- Pressure tube round the control electronics of an underwater vehicle. Students must be able to see status lights and any leak through it.
- Outside: 110 mm across, set by two rubber-lined clamps 10 mm wide, centred 34 mm from one end and 50 mm from the other.
- Length: 272 mm, between two flange collars.
- Flanges: each spigot enters 22 mm. It is 102.5 mm across for the first 7 mm, then 100.9 mm, with O-rings at 12.5 and 18.5 mm that need a 101 mm bore. Outside stays keep the flanges on.
- Inside: a tray ring of 96.5 mm must pass.
- Pressure: 1.0 MPa from outside at 100 m.
- Salt water and sun.
- 60 a year.

It must be clear and bear 1.0 MPa from outside. Cast acrylic does both and can be machined. I buy tube, then face and bore both ends on a lathe.

The clamps fix the outside and the tray ring the inside, so a 98 mm bore gives the thickest round-figure wall, 6 mm. Even an endless tube of that wall, at E = 2,800 MPa, buckles only near 2,800 x 6³ / (4 x 0.86 x 52³) = 1.25 MPa, and the flanges stiffen this short one.

Each end opens at 102.6 mm and narrows by a ramp to the 101 mm seal bore, so the O-rings are squeezed gradually. The seal bore runs to 24 mm, then a 3 mm ramp leads to 98 mm. At the seals the 4.5 mm wall sees 12.7 MPa of compression. The nearer clamp band starts at 29 mm, on the full wall.

There are no holes: the stays hold the flanges, and a hole in acrylic is where a crack begins.

The part in build123d (millimetres):

```python
"""Upper tube, along z; z = 0 is the middle of its length."""

from build123d import *

TUBE_D = 110
TUBE_L = 272
UPPER_BORE = 98
SEAL_D = 101
UPPER_SEAL = (24, 3)
MOUTH_D, MOUTH_L = 102.6, 7.5  # wide enough for the O-rings to enter unsqueezed


def facing(at, way):
    """A place at a point, with its z along way."""
    return Plane(origin=at, z_dir=way).location


def drill(holes):
    """Takes the holes out of the part being built; each ends in the drill's point."""
    tools = []
    for h in holes:
        wide, deep = (h.tap, h.tap_depth) if h.tap else (h.ream, h.depth - 0.5)
        mouth = [(0, -1), (wide / 2, -1), (wide / 2, deep), (h.d / 2, deep)] if wide else [(0, -1), (h.d / 2, -1)]
        if h.sink:
            mouth = [(0, -1), (h.sink / 2 + 1, -1), (h.d / 2, (h.sink - h.d) / 2)]
        section = Face(Wire.make_polygon([(r, 0, z) for r, z in [*mouth, (h.d / 2, h.depth), (0, h.depth + 0.3 * h.d)]]))
        tools.append(facing(h.at, h.along) * Solid.revolve(section, 360, Axis.Z))
    add(tools, mode=Mode.SUBTRACT)


def outline(corners, plane=Plane.XY):
    """A sketch through corners (x, y) or (x, y, radius)."""
    with BuildSketch() as sketch:
        with BuildLine():
            Polyline([c[:2] for c in corners], close=True)
        make_face()
        for x, y, r in (c for c in corners if len(c) > 2 and c[2]):
            fillet(sketch.vertices().sort_by_distance((x, y, 0))[0], r)
    face = sketch.face()
    return plane * (face if face.normal_at().Z > 0 else -face)


def seal_bore(bore, depth, ramp):
    """From the tube's end inward, as (radius, depth): the mouth, a lead-in for the O-rings, their seat, and a ramp to the bore."""
    return [(MOUTH_D / 2 + 0.3, 0), (MOUTH_D / 2, 0.5), (MOUTH_D / 2, MOUTH_L), (SEAL_D / 2, MOUTH_L + 2.2), (SEAL_D / 2, depth), (bore / 2, depth + ramp)]


bore = UPPER_BORE
seal = UPPER_SEAL
holes = ()

half = [(r, TUBE_L / 2 - depth) for r, depth in seal_bore(bore, *seal)]
with BuildPart() as tube:
    revolve(outline([(TUBE_D / 2, TUBE_L / 2), *half, *[(r, -z) for r, z in reversed(half)], (TUBE_D / 2, -TUBE_L / 2)], Plane.XZ))
    if holes:
        drill(holes)

result = tube.part
```
